Under a robot's shoulder two cable looms, 18 and 14 mm thick, hang in a sag and swing as the lower arm moves. They must not rub on the turret's deck. Design the support that they ride on.

All sizes are from the waist axis and the deck's top. The looms run forward and cross the axis between 140 and 185 mm to the left; keep them at least 60 mm above the deck there. Two M5 threads lie 28 mm behind the axis, 128 and 148 mm to the left. The deck ends about 160 mm to the left. A cast hood reaches out to 111 mm, and the lower arm sweeps past 110 mm above the deck.

The looms may press down with 50 N anywhere on the support. Their jackets are rubber, and the robot works two shifts. Quantity: 24 a year.

The looms cross partly beyond the deck's edge, so the support has to overhang. I bend 3 mm mild steel three times: a foot to the rear, an upright on the line of the waist axis, a top flange that runs 22 mm forward, and a lip turned down at its front. The flange's upper face is 65.5 mm above the deck.

It is 96 mm wide and spans 118 to 214 mm to the left, which clears the hood and leaves about 29 mm outside the looms' track. 50 N on the outer end tips it about the deck's edge with 2.7 N m; the inner screw, 32 mm from that edge, would hold this alone with 84 N.

The looms come over the upper bend, whose outer radius is 6 mm, and sink away over the lip's bend, which has the same radius. The blank is laser cut, and the bent piece is tumbled to take the burr off its edges, then painted.

The lip is 15 mm high, and its face lies 22 mm forward of the axis. Without it the looms would bear on the flange's front edge where they sink away, and slide on it with each swing of the arm; tumbling takes off the burr but leaves a nearly square edge, which would cut into the rubber. The lip is bent first, and a gooseneck punch clears it at the upper bend.

The part in CadQuery (millimetres):

```python
"""Cable guide. Stands on the deck, and keeps the looms off it as they swing under the shoulder."""

import cadquery as cq

GUIDE_SCREWS, GUIDE_H = [(-28, 128), (-28, 148)], 64
GUIDE_LIP = 15  # turned down at the front: the looms slide over its bend, not over a cut edge
SHEET = 3.04
CLEAR = {3: 3.4, 4: 4.5, 5: 5.5, 6: 6.6, 8: 9, 10: 11, 12: 13.5, 14: 15.5, 16: 18}


def on_deck(places):
    return [(x, -z) for x, z in places]


x, z0 = GUIDE_SCREWS[0]
r_in, r_out = SHEET, 2 * SHEET  # of the bends
back, front = x + 28 - SHEET / 2, x + 28 + SHEET / 2  # the upright's two sides
lip = x + 50
top = GUIDE_H + SHEET / 2

guide = (
    cq.Workplane("XZ", origin=(0, -z0 + 10, 0))
    # underside, from the foot to the lip
    .moveTo(x - 12, 0)
    .lineTo(front - r_out, 0)
    .tangentArcPoint((r_out, r_out))
    .lineTo(front, top - SHEET - r_in)
    .tangentArcPoint((r_in, r_in))
    .lineTo(lip - SHEET - r_in, top - SHEET)
    .tangentArcPoint((r_in, -r_in))
    .lineTo(lip - SHEET, top - GUIDE_LIP)
    # and back over the top
    .lineTo(lip, top - GUIDE_LIP)
    .lineTo(lip, top - r_out)
    .tangentArcPoint((-r_out, r_out))
    .lineTo(back + r_out, top)
    .tangentArcPoint((-r_out, -r_out))
    .lineTo(back, SHEET + r_in)
    .tangentArcPoint((-r_in, -r_in))
    .lineTo(x - 12, SHEET)
    .close()
    .extrude(96)
)

screw_holes = (
    cq.Workplane("XY")
    .pushPoints(on_deck(GUIDE_SCREWS))
    .circle(CLEAR[5] / 2)
    .extrude(SHEET)
)

result = guide.cut(screw_holes)
```
